- Half of a clamp round a drone's arm socket; the other half carries a leg or an antenna. It is used above a leg and below an antenna.
- Datum: socket axis at the clamp's centre, x outward along the arm, z away from the split.
- Socket: 50 mm in diameter, with an 8 mm hole in a 14 mm flat at z = 23.9. The hole must be sealed against rain.
- Rivet heads, 6.7 mm across and 1.3 mm high, stand on the socket's sides at x = -15.
- Other half: four M4 bolts with 9 mm washers at x = ±11, y = ±35, and a 1 mm gap between the halves.
- Load: about 0.9 kN in each of two bolts in a hard landing.
- Room along the arm: x = -22 to 28. At x = -22 stands the top of a ring on the hull, 3° out of square with the arm, which the clamp's end keeps in place.
- Sun and salt air; 180 a year.

One shape has to work both ways up, so the bolt pockets are hexagons 7.4 mm across: they take a cap screw's head or trap an M4 nut. A slot under each lets a washer slide in from the side. The washer spreads 0.9 kN over about 48 mm², or 19 MPa on the plastic.

ASA suits the sun. The half is printed standing on end, so the clamping force runs along the layers and does not peel them apart.

It is 44 mm long and 90 mm wide, with 8 mm of material under each washer and almost 9 mm over the socket. A 7.6 mm peg enters the socket's hole and stops the clamp from turning or sliding. Round the peg, a groove leaves 1.6 mm over the flat for a 2 mm O-ring.

Recesses for the rivet heads are cut at both ends, so the half can also be turned end for end.

CAD program (CadQuery, mm):

```python
"""Clamp half."""

import math

import cadquery as cq

ROOT_RIVETS = (142, 283)  # stations along the arm; the second pair's heads stand on the socket
SOCKET_D = 50
SOCKET_NECK = 43
SEAL_W = 2.65
CORD = 2
CLAMP_S, CLAMP_L, CLAMP_W, CLAMP_R, CLAMP_EAR, CLAMP_GAP, CLAMP_SEAT = 298, 44, 90, 33, 6, 0.5, 8.5
CLAMP_HOLES = [(x, y) for x in (-11, 11) for y in (-35, 35)]
PEG_HOLE = 8
PEG_SEAL = 9
PEG_FLAT = 23.9
NUT_TRAP = 7.4
PEG_ROOM = 0.8 * CORD
CLEAR = {2.5: 2.9, 3: 3.4, 4: 4.5, 5: 5.5}
WASHER_D, WASHER_T = 9, 0.8  # ISO 7089 M4


def hexagon(flats):
    """The corners of a hexagon with two flats parallel to the y axis."""
    r = flats / 2 / math.cos(math.radians(30))
    angles = [math.radians(a) for a in range(30, 390, 60)]
    return [(r * math.cos(a), r * math.sin(a)) for a in angles]


def clamp_body(peak):
    """Half of a root clamp above its split: two ears, and flanks that meet in a round."""
    ears = cq.selectors.BoxSelector(
        (-1, -CLAMP_W / 2 - 1, CLAMP_EAR - 1), (1, CLAMP_W / 2 + 1, CLAMP_EAR + 1)
    )
    body = (
        cq.Workplane("YZ", origin=(-CLAMP_L / 2, 0, 0))
        .polyline([
            (-CLAMP_W / 2, CLAMP_EAR),
            (-CLAMP_W / 2, CLAMP_GAP),
            (CLAMP_W / 2, CLAMP_GAP),
            (CLAMP_W / 2, CLAMP_EAR),
            *peak,
        ])
        .close()
        .extrude(CLAMP_L)
        .edges(">Z").fillet(CLAMP_R - 3)
        .edges("|X").edges(ears).fillet(4)
    )
    plan = cq.Workplane("XY").rect(CLAMP_L, CLAMP_W).extrude(CLAMP_W).edges("|Z").fillet(6)
    return body.intersect(plan)


ROUND_PEAK = [(0, 42)]


def peg_groove():
    """The room for the O-ring that seals a peg's hole, over the socket's spot face."""
    return (
        cq.Workplane("XY")
        .circle(PEG_SEAL / 2 + SEAL_W)
        .circle(PEG_SEAL / 2)
        .extrude(PEG_FLAT + PEG_ROOM)
    )


def clamp_seat(half):
    """The seat on the socket, its sealed peg, and four pockets that take a screw's head or trap a nut, over a slot for a washer."""
    socket = cq.Workplane("YZ").circle(SOCKET_D / 2).extrude(CLAMP_L, both=True)
    rivet_x = CLAMP_S - ROOT_RIVETS[1]
    rivets = (  # room for the rivets' heads
        cq.Workplane("XZ")
        .pushPoints([(rivet_x, 0), (-rivet_x, 0)])
        .circle(4)
        .extrude(SOCKET_D / 2 + 2, both=True)
    )
    peg = (
        cq.Workplane("XY", origin=(0, 0, SOCKET_NECK / 2))
        .circle((PEG_HOLE - 0.4) / 2)
        .extrude(SOCKET_D / 2 + 1 - SOCKET_NECK / 2)
    )
    screws = cq.Workplane("XY").pushPoints(CLAMP_HOLES).circle(CLEAR[4] / 2).extrude(CLAMP_R)
    half = half.cut(socket).cut(rivets).cut(peg_groove()).union(peg).cut(screws)

    slot, slot_height = WASHER_D + 0.6, WASHER_T + 0.4
    for x, y in CLAMP_HOLES:
        seat = (x, y, CLAMP_SEAT)
        mouth = (x, 1.5 * y, CLAMP_SEAT)
        trap = cq.Workplane("XY", origin=seat).polyline(hexagon(NUT_TRAP)).close().extrude(16)
        trap_mouth = cq.Workplane("XY", origin=mouth).rect(NUT_TRAP, abs(y)).extrude(16)
        washer = cq.Workplane("XY", origin=seat).circle(slot / 2).extrude(slot_height)
        washer_mouth = cq.Workplane("XY", origin=mouth).rect(slot, abs(y)).extrude(slot_height)
        half = half.cut(trap).cut(trap_mouth).cut(washer).cut(washer_mouth)
    return half


result = clamp_seat(clamp_body(ROUND_PEAK))
```
